Design the ring that joins the welded body of a tree shear to its rotator. Positions are from the turning axis; the blade's side is the front.

- Above: the rotator's output ring, with M12 threads on a 264 mm circle every 22.5 degrees except at the rear, and two 10 mm dowels on the same circle. A fixed skirt of 320 mm bore surrounds the joint.
- Below: the body's front and rear walls are welded on, their inner faces 136 mm from the axis. The front wall has a notch in the middle of its top edge, 42 mm wide at the ring and 37 mm high, with room for a screw head.
- Through the middle: an oil swivel sleeve of 95 mm diameter, with four hose elbows reaching out to 74 mm. The body is lifted over them.
- The sleeve must turn with the head and feel no side load. It has two slots, front and rear, 16 mm wide, with floors 41.5 mm from the axis.
- Torque 6.3 kN m. The joint must be flat after welding.
- Yearly need: 150.

The ring is laser-cut from S355 plate of 15.9 mm. Welding the walls to it pulls it out of flat, so its top is faced afterwards, down to 14.5 mm. The screw circle is drilled and the dowel holes are reamed in the welded body too, which keeps them true to the finished face.

The outside is 314 mm, 3 mm clear of the skirt all round. The 170 mm bore lets the elbows through with 11 mm to spare.

Two tongues, 15 mm wide, reach in to 42 mm from the axis and enter the sleeve's slots with 0.5 mm of play. As they stand opposite each other, they turn the sleeve as a pair and do not push it sideways onto its seals. They come with the laser contour and cost no extra piece.

Fifteen holes of 13.5 mm take the screws. Each screw carries 6,300 / 0.132 / 15 = 3.2 kN. There is no hole at the rear, where the wall would stand in the way of a screw head.

The part in CadQuery (millimetres):

```python
"""Head flange."""

from math import cos, radians, sin
import cadquery as cq


def polar(radius, angle):
    return (radius * cos(radians(angle)), radius * sin(radians(angle)))


CLEAR_M12 = 13.5
HEAD_BOLT_R = 132
HEAD_BOLTS = [polar(HEAD_BOLT_R, 90 + k * 22.5) for k in range(1, 16)]  # none where the rear wall stands
HEAD_DOWELS = [polar(HEAD_BOLT_R, a) for a in (11.25, 191.25)]
DOWEL_D = 10
TONGUE_W = 15
TONGUE_FROM = 42
HEAD_FLANGE_D, HEAD_FLANGE_BORE, HEAD_FLANGE_T = 314, 170, 14.5  # as faced

# two tongues take the swivel's sleeve along without a side load
tongue_length = HEAD_FLANGE_BORE / 2 + 5 - TONGUE_FROM
tongue = (
    cq.Workplane("XY")
    .center(0, TONGUE_FROM + tongue_length / 2)
    .rect(TONGUE_W, tongue_length)
    .extrude(HEAD_FLANGE_T)
    .edges("|Z and <Y")
    .fillet(1)
)

flange = (
    cq.Workplane("XY")
    .circle(HEAD_FLANGE_D / 2)
    .circle(HEAD_FLANGE_BORE / 2)
    .extrude(HEAD_FLANGE_T)
    .union(tongue)
    .union(tongue.rotate((0, 0, 0), (0, 0, 1), 180))
    .faces(">Z")
    .workplane(origin=(0, 0, 0))
    .pushPoints(HEAD_BOLTS)
    .hole(CLEAR_M12)
    .faces(">Z")
    .workplane(origin=(0, 0, 0))
    .pushPoints(HEAD_DOWELS)
    .hole(DOWEL_D)
)

result = flange
```
